Our lathe tool holder has a slot made for 20 mm square tools. When a 16 mm tool is used, its top must lie at the same height as the 20 mm one's. Please design the piece under it; we need 3,000 a year.

Take x forward from the turret face, y outward from the slot's back wall and z up from the slot floor. The floor is 70 mm long and 18 deep to its open side, where 1 mm of overhang is harmless. The piece must keep off the turret face but support the tool right up to the floor's front edge. Two M3 screws come up through the floor at x 15 and 55, y 8.5, and end at z 3.4.

Clamping presses down with up to 16 kN at each of x 9 and 51, y 8.5. Cutting adds 4 kN downwards at a tip 30 mm ahead of the front edge. Chips get in whenever the tool is changed, and coolant is always present.

The height follows from the tools: 20 less 16 is 4 mm. What matters is that it stays 4 mm, flat and undented, so I use C45 bar, sawn, hardened, then ground parallel on both faces. The load itself is mild: 36 kN over 69 x 18 mm averages 29 MPa. Hardness is there for the chips.

The strip is 69 mm long. Its front end is ground level with the floor's edge, so the tool is supported to the last millimetre, and the rear stays 1 mm off the turret face. It is 18 mm wide and sits 0.2 mm off the back wall, so it drops in freely.

Two M3 threads go straight through, 8.3 mm from the back edge and 40 apart. The screw tips end 0.6 mm below the top, so they can't lift the tool. Chamfers of 0.4 mm take off the sharp edges of both faces, and blackening finishes it.

The model, in build123d:

```python
"""Shim. Drawn upside down. Origin: the seating face's front corner at the back wall."""

from build123d import *

HEAD_L = 70
WALL_Y = 17
SCREW_Y = 25.5
STRIP_W, STRIP_EDGE, PLAY = 18, 0.4, 0.2  # width, chamfer, gap to the back wall
SHIM_T = 4
REAR_GAP = 1  # the shim keeps off the turret's face
SHIM_SCREW_D = 3
SHIM_MOUTH = 3.2
SHIM_SPAN = 40
SHIM_L = HEAD_L - REAR_GAP
HOLE_Y = SCREW_Y - WALL_Y - PLAY
SHIM_XS = [(HEAD_L + side * SHIM_SPAN) / 2 for side in (-1, 1)]

with BuildPart() as shim:
    Box(SHIM_L, STRIP_W, SHIM_T, align=(Align.MIN, Align.MIN, Align.MAX))
    chamfer(shim.edges().filter_by(Plane.XY), STRIP_EDGE)
    with Locations([(x, HOLE_Y) for x in SHIM_XS]):
        CounterSinkHole(SHIM_SCREW_D / 2, SHIM_MOUTH / 2, counter_sink_angle=90)

result = shim.part
```
